- One of two uprights that hold a small box with stop button, key and aerial beside a single-cylinder diesel.
- They stand on a 4 mm steel engine base and carry a 4 mm plate whose underside is 267 mm higher, with a 6 mm vent hole over each post. Their centres are 72 mm apart across the machine.
- Plate, box and leads weigh about 1 kg, with their centre 300 mm above the base.
- The engine shakes the base at 60 Hz, its speed, and more weakly at 120 Hz and, as it fires only every second turn, at 90 Hz. The pair must resonate at none of these.
- An M8 bolt head sits between them, 27 mm inward of the outer post's centre and 6 mm forward. A socket must still reach it.
- Rain, spray and hosing down.
- 600 pieces a year.

Stiffness governs this part, not strength. A 25 × 25 × 2 mm square tube has a second moment of about 14,900 mm⁴. Two of them, bending fore and aft as cantilevers to the load's centre, give 2 × 3 × 206,000 × 14,900 / 300³ = 680 N/mm. With 1 kg on top, and 0.1 kg for the posts' own weight, that is about 125 Hz on a rigid base: twice the engine's 60, but only 4% above its 120. The base's own give will lower it, perhaps right onto 120, so as drawn the pair isn't shown to be clear of that. The frequency is to be tested on the machine before the posts are made in number. If it is found near 120 Hz, the posts must be solid 25 mm square bar. With 32,600 mm⁴ each, and 0.4 kg for their own weight, that makes 1,490 N/mm and about 163 Hz on a rigid base, or about 150 with the give that brought the tubes to 120: a quarter above it, where the engine shakes more weakly still. More weight on the plate is no cure, as another 1 kg lands the pair near 90. If it is found near 90 already, the base must be stiffened under the posts as well.

The square section is equally stiff both ways and offers flat sides to lay leads along. At 25 mm wide it leaves 47 mm between the posts, and the bolt's centre is 14.5 mm from the nearer face, enough for a socket.

Nothing else is asked of it, so it is S235 tube sawn square to 267 mm, without holes or end plates. Square ends sit flat on base and plate for welding, and the post is powder-coated with them. The plate's holes vent it meanwhile. They are filled with sealant before the box goes on, as water that got in couldn't drain.

The part in OpenSCAD (millimetres):

```openscad
// Switch post. It is drawn along y, with the origin at its middle; on the machine y points up.

$fn = 96;

PLATE = 4;
BASE_TOP = 444;
BEARER = 25;      // square tube: side
BEARER_WALL = 2;  // square tube: wall
SWITCH_AT = [-60, 265, 715];
MAST_L = SWITCH_AT[2] - PLATE - BASE_TOP;

module rounded_rectangle(width, height, radius) {
    offset(r = radius)
        square([width - 2 * radius, height - 2 * radius], center = true);
}

module box_tube(width, height, wall, length) {
    rotate([90, 0, 0])
        linear_extrude(length, center = true)
            difference() {
                rounded_rectangle(width, height, 2 * wall);
                rounded_rectangle(width - 2 * wall, height - 2 * wall, wall);
            }
}

box_tube(BEARER, BEARER, BEARER_WALL, MAST_L);
```
